This is the pressure shell of a small globe stop valve for drinking water. Heights are from the port axis, at the stem axis.

- Two 1/2-14 NPT female ports in line, at most 60 mm end to end, held by a pipe wrench.
- A bonnet with an M20 × 1 spigot, 7.4 mm long, and a 27 mm flange lands at height 20. An O-ring 21 × 1.5 seals under the flange.
- Inside, a 16 mm stem foot travels 6.1 mm. Shut, its 14.25 mm rubber washer faces down at 1.5, with an 8 mm screw head down to -1.1. The brass rim round it, at 1.3, must land on metal if forced with 2 kN.
- Supply enters under the seat. Least area: that of a 10 mm bore.
- A drain at height 5, square to both axes, opens only downstream of the seat. Its cap has an M8 × 0.75 thread 5 mm deep, then a 7.25 mm bore; a rubber disc lies 5.5 mm inside the mouth.
- 10.3 bar, tested at 15.5; 80 °C; lead below 0.25 %.
- Flow direction marked.
- 100,000 a year.

The water must pass under a wall, up through a seat and out over the wall. Sand cores make the passages directly, so I cast the body in lead-free C87850 brass, with walls of about 2.6 mm, and machine the threads, bores and sealing faces.

The seat is a rounded bead with its crest at height 2, so it sinks 0.5 mm into the washer. Round it runs a flat ledge at height 1, 0.3 mm below the stem's rim, which takes the load when the wheel is forced. The bore is 10.5 mm.

Each port has 13.6 mm of full thread and a 2 mm relief. The waist is 24.8 mm across, to leave about 2.1 mm of metal over the thread. Hexagons 26 mm across flats take the wrench.

The neck has a recess 1.2 mm deep, which squeezes the O-ring by 20 %. The drain boss ends in a 6 mm nose that reaches past the cap's thread to the disc. A cast arrow shows the flow.

The model, in CadQuery:

```python
"""Body."""

from math import atan, ceil, cos, degrees, radians, sin, tan
import cadquery as cq

LENGTH = 54
END_AF, END_LEN, END_CORNER_R, END_SLOPE, END_BLEND_R = 26, 8.5, 1.5, 30, 1.5
BELLY_D, WAIST_X, WAIST_BLEND_R = 27, 15, 2
WAIST_D = 24.8  # a little full, to keep 2 mm of sand-cast wall over the pipe thread
NECK_D, NECK_TOP, NECK_BLEND_R = 24.6, 20, 2.5
COLLAR_D, COLLAR_Z, COLLAR_SLOPE, COLLAR_R = 27.6, 12.5, 2, 1.2
ARROW_LEN, ARROW_HEAD, ARROW_W, ARROW_SHAFT_W, ARROW_Z, ARROW_H = 11, 4.5, 6.5, 2.4, -4, 0.6  # the flow arrow, cast under the boss
WALL, CORE_D, ROOM_X, DRAFT = 2.6, 14.5, 13.2, 2
WEB_TOP, WEB_T, WEB_IN_X, WEB_OUT_X, WEB_R, WEB_BLEND_R = 0, 2.8, 9, -6.5, 2, 1  # the wall between inlet and outlet
WEB_FACE_X = 14  # as cast; the inlet's floor is cut into it
CHAMBER_D, CHAMBER_TOP = 17.8, 10.5
SEAT_BORE, SEAT_D, SEAT_Z, BEAD_R = 10.5, 13.8, 2, 1  # the seat is a rounded bead
LEDGE_D, LEDGE_SLOPE = 15.8, 15  # round the bead; the stem's cup lands on it before the washer is crushed
NPT_D, NPT_MINOR, NPT_PITCH, NPT_TAPER, PORT_MOUTH_D = 21.22, 18.4, 1.814, 1 / 16, 22.4
NPT_ANGLE, NPT_ROOT_FLAT = 60, 0.07
NPT_LEN = 13.6  # full thread: hand-tight and three turns with the wrench
PORT_RELIEF_D, PORT_RELIEF = 20.8, 2  # clears the end of a pipe that goes in one turn further
DRAIN_Z, BOSS_D, BOSS_Y, BOSS_BLEND_R, LAND_D, LAND_Y = 5, 10.5, 14.3, 1.5, 9.5, 15.3
DRAIN_THREAD = 8
DRAIN_RELIEF_D = 7
DRAIN_RELIEF = 1.5
BOSS_END, NOSE_D, NOSE_LEN, DRAIN_D = 22.3, 6, 1.8, 2.5
BONNET_THREAD = 20
NECK_BORE = 19
NECK_THREAD_LEN = 8.5
RECESS_D = 24
RECESS_H = 1.2
PORT_DEPTH = NPT_LEN + PORT_RELIEF
LEDGE_Z = SEAT_Z - BEAD_R
NPT_TURNS, MOUTH_DEPTH = ceil(NPT_LEN / NPT_PITCH), (PORT_MOUTH_D - NPT_MINOR) / (2 - NPT_TAPER)
DRAIN_PLANE = cq.Plane(origin=(0, 0, DRAIN_Z), xDir=(1, 0, 0), normal=(0, -1, 0))


def slope(angle):
    return tan(radians(angle))


def turned(*points):
    """A solid of revolution about z, from an outline of (radius, height) points."""
    return cq.Workplane("XZ").polyline(points).close().revolve(360, (0, 0, 0), (0, 1, 0))


def rounded(points, radius, corner=lambda v: True):
    """A closed outline of points, with the chosen corners rounded."""
    wire = cq.Wire.makePolygon([cq.Vector(*p) for p in points], close=True)
    return wire.fillet2D(radius, [v for v in wire.Vertices() if corner(v)])


def drafted(outline, depth, angle):
    """A solid along y from an outline, which the draft widens towards the far end."""
    wide = outline.offset2D(abs(depth) * slope(angle), "intersection")[0]
    return cq.Workplane(obj=cq.Solid.makeLoft([outline, wide.moved(cq.Location(cq.Vector(0, depth, 0)))]))


def seams(whole, *parts):
    """The edges of the whole that none of its parts had, where their faces meet."""
    old = cq.Compound.makeCompound([edge for part in parts for edge in part.edges().vals()])
    return whole.edges().filter(lambda e: old.distance(cq.Vertex.makeVertex(*e.positionAt(0.4).toTuple())) > 0.005)


def barrel(wall=0):
    """The bellied barrel along x, or the room that a wall leaves in it."""
    back, waist = LENGTH / 2 - END_LEN, WAIST_D / 2 - wall
    return (
        cq.Workplane("XY")
        .spline([(-back, waist), (0, BELLY_D / 2 - wall), (back, waist)], tangents=[(1, 0), (1, 0)])
        .lineTo(back, 0)
        .lineTo(-back, 0)
        .close()
        .revolve(360, (0, 0, 0), (1, 0, 0))
    )


def arrow():
    """It points from the inlet to the outlet."""
    tip, barb = -ARROW_LEN / 2, ARROW_HEAD - ARROW_LEN / 2
    shaft, head = ARROW_SHAFT_W / 2, ARROW_W / 2
    points = [(tip, 0), (barb, head), (barb, shaft), (-tip, shaft), (-tip, -shaft), (barb, -shaft), (barb, -head)]
    outline = cq.Wire.makePolygon([cq.Vector(x, -BELLY_D / 2 - ARROW_H, ARROW_Z + z) for x, z in points], close=True)
    return drafted(outline, 2 * WALL, DRAFT).intersect(barrel(-ARROW_H))


def body_skin(stock=0):
    """The body's cast outside, with stock on its three mouths."""
    back, root = LENGTH / 2 - END_LEN, WAIST_X - END_BLEND_R

    def hexagon(x):
        r = (END_AF / 2 - (back - x) * slope(END_SLOPE)) / cos(radians(30))
        return rounded([(x, r * cos(radians(a)), r * sin(radians(a))) for a in range(30, 390, 60)], END_CORNER_R)

    end = cq.Workplane(obj=cq.Solid.makeLoft([hexagon(back), hexagon(root)], True))
    end = end.union(cq.Workplane("YZ").add(hexagon(back)).toPending().extrude(END_LEN + stock))
    end = end.edges().filter(lambda e: abs(e.Center().x - back) < 0.01).fillet(END_BLEND_R)
    other_end = end.rotate((0, 0, 0), (0, 0, 1), 180)

    skin = barrel()
    neck = cq.Workplane("XY").circle(NECK_D / 2).extrude(NECK_TOP)
    skin = seams(skin.union(neck), skin, neck).fillet(NECK_BLEND_R)
    boss = (
        cq.Workplane(DRAIN_PLANE)
        .workplane(offset=BOSS_Y)
        .circle(BOSS_D / 2)
        .workplane(offset=-BOSS_Y / 2)
        .circle(BOSS_D / 2 + BOSS_Y / 2 * slope(DRAFT))
        .loft()
    )
    skin = seams(skin.union(boss), skin, boss).fillet(BOSS_BLEND_R)
    skin = seams(skin.union(end).union(other_end), skin, end, other_end).fillet(WAIST_BLEND_R)

    foot, top = COLLAR_Z - COLLAR_SLOPE, NECK_TOP + stock
    collar = rounded(
        [(0, 0, foot), (COLLAR_D / 2 - COLLAR_SLOPE, 0, foot), (COLLAR_D / 2, 0, COLLAR_Z), (COLLAR_D / 2, 0, top), (0, 0, top)],
        COLLAR_R,
        lambda v: abs(v.Z - COLLAR_Z) < 0.01,
    )
    skin = skin.union(cq.Workplane("XZ").add(collar).toPending().revolve(360, (0, 0, 0), (0, 1, 0)))
    return skin.union(arrow())


def body_room(prints=0, stock=0):
    """The cored waterway: under the stepped wall from the inlet, over it to the neck and the outlet."""
    chamber_r, core_r, far = CHAMBER_D / 2, CORE_D / 2, BELLY_D / 2
    under, outlet_x, step = WEB_TOP - WEB_T, WEB_OUT_X - WALL, ROOM_X - 2 * WALL
    ends = turned((0, -ROOM_X), (core_r, -ROOM_X), (far, -step), (far, step), (core_r, ROOM_X), (0, ROOM_X))
    core = cq.Workplane("XY").cylinder(LENGTH + 2 * prints, core_r)
    room = barrel(WALL).intersect(ends.rotate((0, 0, 0), (0, 1, 0), 90)).union(core.rotate((0, 0, 0), (0, 1, 0), 90))
    room = room.edges("%CIRCLE").filter(lambda e: abs(e.Center().x) < WAIST_X).fillet(WEB_BLEND_R)

    outline = rounded(
        [(WEB_IN_X, 0, far), (WEB_IN_X, 0, WEB_TOP), (outlet_x, 0, WEB_TOP), (outlet_x, 0, -far),
         (WEB_OUT_X, 0, -far), (WEB_OUT_X, 0, under), (WEB_FACE_X, 0, under), (WEB_FACE_X, 0, far)],
        WEB_R,
        lambda v: abs(v.Z) < far / 2,
    )
    web = drafted(outline, -far, DRAFT / 2).union(drafted(outline, far, DRAFT / 2))
    room = seams(room.cut(web), room, web).fillet(WEB_BLEND_R)

    top = NECK_TOP + prints
    chamber = rounded(
        [(0, 0, SEAT_Z), (chamber_r, 0, SEAT_Z), (chamber_r, 0, CHAMBER_TOP), (core_r, 0, CHAMBER_TOP + WALL), (core_r, 0, top), (0, 0, top)],
        WEB_R,
        lambda v: abs(v.X - chamber_r) < 0.01,
    )
    room = room.union(cq.Workplane("XZ").add(chamber).toPending().revolve(360, (0, 0, 0), (0, 1, 0)))
    foot, crest = WEB_TOP - WEB_T / 2, SEAT_Z + stock
    return room.cut(turned((0, foot), *[(LEDGE_D / 2 + (LEDGE_Z - z) * slope(LEDGE_SLOPE), z) for z in (foot, crest)], (0, crest)))


def port():
    """What is cut out of one end: mouth, taper bore, relief and the thread's groove. The face lies on z = 0."""
    run, height = NPT_TURNS * NPT_PITCH, (NPT_D - NPT_MINOR) / 2 + NPT_ROOT_FLAT
    root_r, tip = (NPT_D - run * NPT_TAPER) / 2, NPT_ROOT_FLAT / 2
    base = tip + height * slope(NPT_ANGLE / 2)
    crests = [((NPT_MINOR - depth * NPT_TAPER) / 2, -depth) for depth in (MOUTH_DEPTH, NPT_LEN)]
    bore = turned((0, 0), (PORT_MOUTH_D / 2, 0), *crests, (PORT_RELIEF_D / 2, -NPT_LEN), (PORT_RELIEF_D / 2, -PORT_DEPTH), (0, -PORT_DEPTH))
    cone = atan(NPT_TAPER / 2)
    turns = [
        cq.Wire.makeHelix(
            NPT_PITCH,
            NPT_PITCH,
            root_r + k * NPT_PITCH * sin(cone),
            center=cq.Vector(0, 0, k * NPT_PITCH * cos(cone) - run),
            angle=degrees(cone),
        )
        for k in range(NPT_TURNS)
    ]
    helix = cq.Wire.assembleEdges([edge for turn in turns for edge in turn.Edges()])
    groove = (
        cq.Workplane("XZ", origin=(root_r, 0, -run))
        .polyline([(0, -tip), (0, tip), (-height, base), (-height, -base)])
        .close()
        .sweep(helix, isFrenet=True, transition="transformed")
    )
    return bore.union(groove).rotate((0, 0, 0), (0, 0, 1), -90)


nose, relief, lead = BOSS_END - NOSE_LEN, LAND_Y + DRAIN_RELIEF, (DRAIN_THREAD - DRAIN_RELIEF_D) / 2
spout = turned((0, BOSS_Y), (LAND_D / 2, BOSS_Y), (LAND_D / 2, LAND_Y), (DRAIN_RELIEF_D / 2, LAND_Y), (DRAIN_RELIEF_D / 2, relief),
               (DRAIN_THREAD / 2, relief), (DRAIN_THREAD / 2, nose - lead), (DRAIN_RELIEF_D / 2, nose), (NOSE_D / 2, nose), (NOSE_D / 2, BOSS_END), (0, BOSS_END))

body = body_skin().cut(body_room())
for way in (1, -1):
    body = body.cut(port().rotate((0, 0, 0), (0, 1, 0), way * 90).translate((way * LENGTH / 2, 0, 0)))

floor, shoulder, recess = CHAMBER_TOP - 1, NECK_TOP - NECK_THREAD_LEN, NECK_TOP - RECESS_H
body = body.cut(turned((0, floor), (NECK_BORE / 2, floor), (NECK_BORE / 2, shoulder), (BONNET_THREAD / 2, shoulder),
                       (BONNET_THREAD / 2, recess), (RECESS_D / 2, recess), (RECESS_D / 2, NECK_TOP), (0, NECK_TOP)))

crest, under = (SEAT_BORE + SEAT_D) / 4, WEB_TOP - WEB_T - 1
seat = (
    cq.Workplane("XZ")
    .polyline([(SEAT_D / 2, LEDGE_Z), (LEDGE_D / 2, LEDGE_Z), (LEDGE_D / 2, SEAT_Z + 1), (0, SEAT_Z + 1),
               (0, under), (SEAT_BORE / 2, under), (SEAT_BORE / 2, LEDGE_Z)])
    .radiusArc((crest, SEAT_Z), BEAD_R)
    .radiusArc((SEAT_D / 2, LEDGE_Z), BEAD_R)
    .close()
    .revolve(360, (0, 0, 0), (0, 1, 0))
)
body = body.cut(seat)

body = body.union(cq.Workplane(obj=spout.val().moved(DRAIN_PLANE.location)))
body = body.cut(cq.Workplane(DRAIN_PLANE).circle(DRAIN_D / 2).extrude(BOSS_END))

result = body
```
